- Drives a servo's output gear; turns at about 270 rpm on a fixed 1.0 mm steel pin.
- Heights in mm from the top of the gear below it on that pin.
- Driven by: 10 teeth, module 0.3, shift 0.4, tips 3.84, from -0.2 to 2.2; 3:1.
- Drives: 26 teeth, module 0.35, shift -0.17, tips 9.62, from 2.3 to 5.9; 3.25:1.
- Both are on one axis 6.02 away; 20° pressure angle.
- Cover: wall at radius 5.15 beside the wheel. Above 3.6 only a channel 3.9 wide is free, with its roof at 6.2.
- Worst load: 29 N at the output mesh. Play here shows directly at the output.
- 300,000 a year, in room air with grease.

This pinion carries the train's heaviest mesh on only eight teeth, so strength settles the material: PA6-GF30, injection moulded. The pinion's teeth are 4.1 long, to cover the output wheel's whole face, and a shift of 0.3 thickens their roots. At 3.72 over the tips it turns inside the narrow channel.

The wheel has 30 teeth, is 9.36 across and 1.9 thick. A solid disc would shrink unevenly, so I core a ring 0.4 deep from both sides, between radii 1.9 and 3.25. That leaves a 1.1 web between hub and rim, and the gates on the sunk web leave no stub on a running face.

The bore is 1.03. This gear turns slowly and glass-filled nylon shrinks little, so 0.03 of play is enough, and every hundredth saved reduces the output's looseness. In all it is 6.0 tall, with 0.1 of end play at each end.

The model, in CadQuery:

```python
"""Third gear. Wheel and long pinion in one, cored on both sides, free on the gear pin.
z = 0 is its underside, 0.1 above the top of the gear below, from which the brief measures."""

import math
import cadquery as cq

INNER_R = 0.3
DECK_TOP = 15.9
LEAD_IN = 0.3
PIN_X = 6.02
TIP_CLEARANCE = 0.2
# centres, module, pinion teeth, wheel teeth, shifts, tip diameters
STAGE_3 = (PIN_X, 0.3, 10, 30, (0.4, -0.47), (3.84, 9.36))
STAGE_4 = (PIN_X, 0.35, 8, 26, (0.3, -0.17), (3.72, 9.62))
PRESSURE_ANGLE = 20
PINION_ROUND, WHEEL_ROUND = 0.35, 0.55  # the heights of the root fillets, in modules
GEAR_3_PLAY = 0.03  # the slow third gear shrinks least, and its play shows most at the output
END_PLAY, GAP = 0.1, 0.3  # at each end of a gear; between faces that pass each other
PIN_D = 1.0
GEAR_1_FACE, GEAR_2_FACE, GEAR_3_FACE, OUTPUT_FACE = 0.9, 1.1, 1.9, 3.6
THRUST_TOP = DECK_TOP + GAP
GEAR_1_Z = THRUST_TOP + END_PLAY
GEAR_2_Z = GEAR_1_Z + GEAR_1_FACE + GAP
GEAR_3_Z = GEAR_2_Z + GEAR_2_FACE + GAP
OUTPUT_Z = GEAR_3_Z + GEAR_3_FACE + GAP
HUMP_ROOF = OUTPUT_Z + OUTPUT_FACE + GAP
GEAR_3_L = HUMP_ROOF - GEAR_3_Z - END_PLAY
GEAR_3_RECESS = (1.9, 3.25, 0.4)  # inner and outer radius, depth on each side


def polar(r, angle):
    return (r * math.cos(math.radians(angle)), r * math.sin(math.radians(angle)))


def ring_recess(z, r_in, r_out, depth):
    """A ring-shaped recess with sloping sides, from z to z + depth, as a solid to subtract."""
    slope = abs(depth) * math.tan(math.radians(5))
    section = (
        cq.Sketch()
        .polygon([(r_in, z), (r_out, z), (r_out - slope, z + depth), (r_in + slope, z + depth), (r_in, z)])
        .vertices(">Y" if depth > 0 else "<Y")
        .fillet(INNER_R)
        .reset()
    )
    return cq.Workplane("XZ").placeSketch(section).revolve(360, (0, 0, 0), (0, 1, 0))


def bore(d, z0, z1, lead_in=LEAD_IN):
    """A bore from z0 to z1, with a chamfer at its mouth z0, as a solid to subtract."""
    way = math.copysign(lead_in, z1 - z0)
    return (
        cq.Workplane("XZ")
        .polyline([(0, z0), (d / 2 + lead_in, z0), (d / 2, z0 + way), (d / 2, z1), (0, z1)])
        .close()
        .revolve(360, (0, 0, 0), (0, 1, 0))
    )


def end_chamfer(d, top, size=LEAD_IN):
    """The ring that, subtracted, chamfers the ends of teeth or serrations."""
    return (
        cq.Workplane("XZ")
        .polyline([(d / 2 - size, top), (d / 2 + size, top - 2 * size), (d / 2 + size, top)])
        .close()
        .revolve(360, (0, 0, 0), (0, 1, 0))
    )


def spur_outline(z, module, teeth, shift, tip_d, root_d, root_round=PINION_ROUND, gap_on_x=False):
    """Involute teeth with round roots. A tooth, or else a gap, lies on +x."""
    alpha = math.radians(PRESSURE_ANGLE)
    base_r, tip_r, root_r = module * teeth / 2 * math.cos(alpha), tip_d / 2, root_d / 2
    involute = lambda a: math.tan(a) - a
    thickness = math.pi / 2 + 2 * shift * math.tan(alpha)
    half = lambda r: math.degrees(thickness / teeth + involute(alpha) - involute(math.acos(min(base_r / r, 1))))
    foot_r = root_r + root_round * module
    start = max(base_r, foot_r)
    radii = [start + (tip_r - start) * f for f in (0, 0.1, 0.35, 0.65, 1)]
    pitch = 360 / teeth
    outline = cq.Workplane("XY", origin=(0, 0, z)).moveTo(*polar(foot_r, gap_on_x / 2 * pitch - half(foot_r)))
    for k in range(teeth):
        middle = (k + gap_on_x / 2) * pitch
        rising = [polar(r, middle - half(r)) for r in radii]
        falling = [polar(r, middle + half(r)) for r in reversed(radii)]
        if foot_r < base_r:
            outline = outline.lineTo(*rising[0])
        outline = (
            outline.spline(rising[1:], includeCurrent=True)
            .threePointArc(polar(tip_r, middle), falling[0])
            .spline(falling[1:], includeCurrent=True)
        )
        if foot_r < base_r:
            outline = outline.lineTo(*polar(foot_r, middle + half(foot_r)))
        outline = outline.threePointArc(
            polar(root_r, middle + pitch / 2), polar(foot_r, middle + pitch - half(foot_r))
        )
    return outline.close()


def wheel_outline(z, stage, gap_on_x=False):
    centres, module, _, teeth, shifts, tips = stage
    root_d = 2 * (centres - TIP_CLEARANCE * module) - tips[0]
    return spur_outline(z, module, teeth, shifts[1], tips[1], root_d, WHEEL_ROUND, gap_on_x)


def pinion_outline(z, stage, gap_on_x=False):
    centres, module, teeth, _, shifts, tips = stage
    root_d = 2 * (centres - TIP_CLEARANCE * module) - tips[1]
    return spur_outline(z, module, teeth, shifts[0], tips[0], root_d, PINION_ROUND, gap_on_x)


r_in, r_out, depth = GEAR_3_RECESS
pinion_tip_d = STAGE_4[-1][0]
result = (
    wheel_outline(0, STAGE_3)
    .extrude(GEAR_3_FACE)
    .cut(ring_recess(0, r_in, r_out, depth))
    .cut(ring_recess(GEAR_3_FACE, r_in, r_out, -depth))
    .union(pinion_outline(GEAR_3_FACE, STAGE_4, gap_on_x=True).extrude(GEAR_3_L - GEAR_3_FACE))
    .cut(end_chamfer(pinion_tip_d, GEAR_3_L))
    .cut(bore(PIN_D + GEAR_3_PLAY, 0, GEAR_3_L))
)
```
